We need 1,200 a year of the hinged root piece that lets a spraying drone's arm fold up by 80°. Measured from the pivot axis along the arm, it turns between bush flanges 44 mm apart on two separate pins with 10 mm ends, one from each side, each held by an upright 4 mm cross pin 17.5 mm from the middle; a bundle of wires and hose 16 mm thick passes between them, and when folded the piece leans on a wall 17.8 mm behind the axis. The arm's 37.95 mm neck enters from outboard as far as 35 mm from the axis and is held by an M5 button screw from above at 55 mm, and in flight the pins carry 3.15 kN across the arm, outdoors among pesticides.

This is a round socket at one end and a fork at the other, so it starts as 46 mm 7075 bar, turned and bored, and is then forked and drilled on the mill. Bare 7075 would pit outdoors among pesticides, so it is anodised last, and the sizes here hold after that. Flats bring it to 43.9 mm, which leaves 0.1 mm between the bush flanges.

The fork's gap is 26 mm, wide enough for the 16 mm bundle to bend through as the arm rises. That leaves cheeks 8.95 mm thick for the pins and cross pins. A 25 mm bore leads the bundle on into the arm. The bundle bends over the bore's edge in the fork at every fold, and on a sharp edge it could chafe through to the wires, so that edge is rounded to 1 mm all the way round. The mill reaches it from the tail, between the cheeks.

The socket is 38 mm across and 40 mm deep, so the neck has a long bearing and 0.05 mm of play. A small flat seats the arm screw's head.

The tail tapers toward the pivot. The full round crown starts where the fork ends, at 28 mm, and at 80° it reaches 28 cos 80° − 23 sin 80° = −17.8 mm, exactly the wall.

The part in build123d (millimetres):

```python
"""Fold knuckle."""

from build123d import *

LEAD_IN = 0.5
PIVOT_STUB_D = 10
CROSS_PIN_D = 4
CROSS_PIN_Y = 17.5
KNUCKLE_D, KNUCKLE_L, KNUCKLE_W, KNUCKLE_TAIL = 46, 75, 43.9, 12
FORK_W, FORK_L, FORK_CORNER, KNUCKLE_BORE = 26, 28, 6.5, 25  # wires and hose pass between the cheeks
BORE_EDGE_R = 1  # the bundle bends over the bore's edge in the fork
SOCKET_X = 35
ARM_SCREW_X, ARM_SCREW_SEAT, ARM_SCREW_FLAT, ARM_SCREW_HOLE = 55, 22.5, 14, 5.2
NECK_D = 38
UP = (Align.CENTER, Align.CENTER, Align.MIN)
DOWN = (Align.CENTER, Align.CENTER, Align.MAX)
ALONG_X, ALONG_Y = (0, 90, 0), (-90, 0, 0)  # turn +z to +x and to +y


def drilled(plane, places, d, depth):
    with Locations(*[plane.location * Pos(*place) for place in places]):
        Cylinder(d / 2, depth, align=DOWN, mode=Mode.SUBTRACT)


CENTRE = [(0, 0)]


def cheek_outline():
    with BuildSketch(mode=Mode.PRIVATE) as cheek:
        half = [(-KNUCKLE_TAIL, KNUCKLE_TAIL - 3), (FORK_L, KNUCKLE_D / 2 + 1), (KNUCKLE_L, KNUCKLE_D / 2 + 1)]
        Polygon(*[(x, -z) for x, z in half], *reversed(half), align=None)
        fillet(cheek.vertices().group_by(Axis.X)[0], 10)
    return cheek.sketch


with BuildPart() as knuckle:
    with Locations((-KNUCKLE_TAIL, 0, 0)):
        Cylinder(KNUCKLE_D / 2, KNUCKLE_TAIL + KNUCKLE_L, rotation=ALONG_X, align=UP)
    extrude(Plane.XZ * cheek_outline(), KNUCKLE_W / 2, both=True, mode=Mode.INTERSECT)
    with BuildSketch():
        RectangleRounded(2 * FORK_L, FORK_W, FORK_CORNER)
    extrude(amount=KNUCKLE_D, both=True, mode=Mode.SUBTRACT)
    with Locations(Plane.YZ.offset(KNUCKLE_L)):
        CounterSinkHole(NECK_D / 2, NECK_D / 2 + LEAD_IN, KNUCKLE_L - SOCKET_X, 90)
    drilled(Plane.YZ.offset(SOCKET_X), CENTRE, KNUCKLE_BORE, SOCKET_X)
    bore = knuckle.faces().sort_by_distance((SOCKET_X - 1, 0, KNUCKLE_BORE / 2))[0]
    fillet(bore.edges().filter_by_position(Axis.X, 0, FORK_L + LEAD_IN), BORE_EDGE_R)
    Cylinder(PIVOT_STUB_D / 2, KNUCKLE_D, rotation=ALONG_Y, mode=Mode.SUBTRACT)
    with GridLocations(0, 2 * CROSS_PIN_Y, 1, 2):
        Hole(CROSS_PIN_D / 2)
    with Locations((ARM_SCREW_X, 0, ARM_SCREW_SEAT)):
        Box(ARM_SCREW_FLAT, KNUCKLE_D, 2, align=UP, mode=Mode.SUBTRACT)
    drilled(Plane.XY.offset(ARM_SCREW_SEAT), [(ARM_SCREW_X, 0)], ARM_SCREW_HOLE, 8)

result = knuckle.part
```
